A person walks behind a field robot and guides it by hand at times. The right upper rail ends there, with an open slot in its top. This part covers the slot and gives the hand a smooth edge.

- The rail's top is 40 mm wide. Lengths run forward from its rear end, widths outward from its inner edge.
- M5 screws enter the slot at 48 and 288 mm, 20 mm from the inner edge.
- Cover at least the last 450 mm of the slot.
- Reach no farther than 150 mm from the inner edge, which keeps it inside the tyres.
- From 430 mm forward there is a battery below: overhang the rail by less than 25 mm, so that its straps can be reached.
- Bear 100 N from a hand on the outer edge.
- Rain and mud; ten a year.

A flat strip would cover the slot, but its raw outer edge would meet the hand. I cut the plate from 2 mm 5052, which bends well, and turn the outer edge down by 35° in a 32 mm lip. Water runs off it too.

The plate is 518 mm long and overhangs the rail by 60 mm before the bend. The lip brings its reach to about 88 mm outside the rail. A hand's 100 N there gives 8.8 N m at the rail's edge. If only 150 mm of the length carried it, that would be 8,800/(150 x 2²/6) = 88 MPa, so it springs back.

Only the rear 268 mm has the full width. From there the edge slants in toward the rail, and over the battery the overhang is about 18 mm at most. Two 5.5 mm holes take the screws. The cut edges are broken, then the plate is powder-coated. The lip's two outer corners stick out where a hand slides along or a hip brushes past. Square, they would be points of 2 mm sheet that broken edges don't blunt, so both are rounded to 10 mm.

The part in OpenSCAD (millimetres):

```openscad
// Rear plate. y runs rearward, with the rail's rear end at y = 688; the rail's top is z = 0.

$fn = 96;

PITCH = 40;  // 40 series, slot 8
M5_CLEAR = 5.5;
REAR_T = 2;
REAR_W = 100;
REAR_LIP = 32;
REAR_DROOP = 35;
REAR_Y = [170, 420, 688];
REAR_SCREWS = [400, 640];
REAR_LIP_R = 10;  // on the lip's outer corners, which a hand or a hip meets

BEND_STEPS = 16;
eps = 0.01;

front = REAR_Y[0];
knee = REAR_Y[1];
rear = REAR_Y[2];

// x runs inward from the start of the lip's bend.
rear_corners = [
    [0, knee], [REAR_T * 4, knee], [REAR_W - PITCH, front],
    [REAR_W, front], [REAR_W, rear], [0, rear]
];

module rear_outline() {
    difference() {
        polygon(rear_corners);
        for (y = REAR_SCREWS)
            translate([REAR_W - PITCH / 2, y])
                circle(d = M5_CLEAR);
    }
}

// A point of the bend, r from its axis and a degrees down from the plate.
function bend_point(r, a) = [-r * sin(a), r * cos(a) - REAR_T];

// The bend and the lip, seen along y; the section runs into the plate by eps.
module lip_section() {
    along = -REAR_LIP * [cos(REAR_DROOP), sin(REAR_DROOP)];
    polygon(concat(
        [[eps, 0], [eps, REAR_T]],
        [for (i = [0:BEND_STEPS]) bend_point(2 * REAR_T, REAR_DROOP * i / BEND_STEPS)],
        [bend_point(2 * REAR_T, REAR_DROOP) + along, bend_point(REAR_T, REAR_DROOP) + along],
        [for (i = [BEND_STEPS:-1:0]) bend_point(REAR_T, REAR_DROOP * i / BEND_STEPS)]
    ));
}

// What rounding takes off a corner at the origin, with the lip towards +x and +y.
module corner_waste() {
    difference() {
        translate([-eps, -eps])
            square(REAR_LIP_R + eps);
        translate([REAR_LIP_R, REAR_LIP_R])
            circle(REAR_LIP_R);
    }
}

module lip() {
    difference() {
        translate([0, rear, 0])
            rotate([90, 0, 0])
                linear_extrude(rear - knee)
                    lip_section();
        translate([0, 0, -REAR_T])
            rotate([0, -REAR_DROOP, 0])
                translate([-REAR_LIP, 0, REAR_T - eps])
                    linear_extrude(REAR_T + 2 * eps) {
                        translate([0, knee])
                            corner_waste();
                        translate([0, rear])
                            mirror([0, 1])
                                corner_waste();
                    }
    }
}

union() {
    linear_extrude(REAR_T)
        rear_outline();
    lip();
}
```
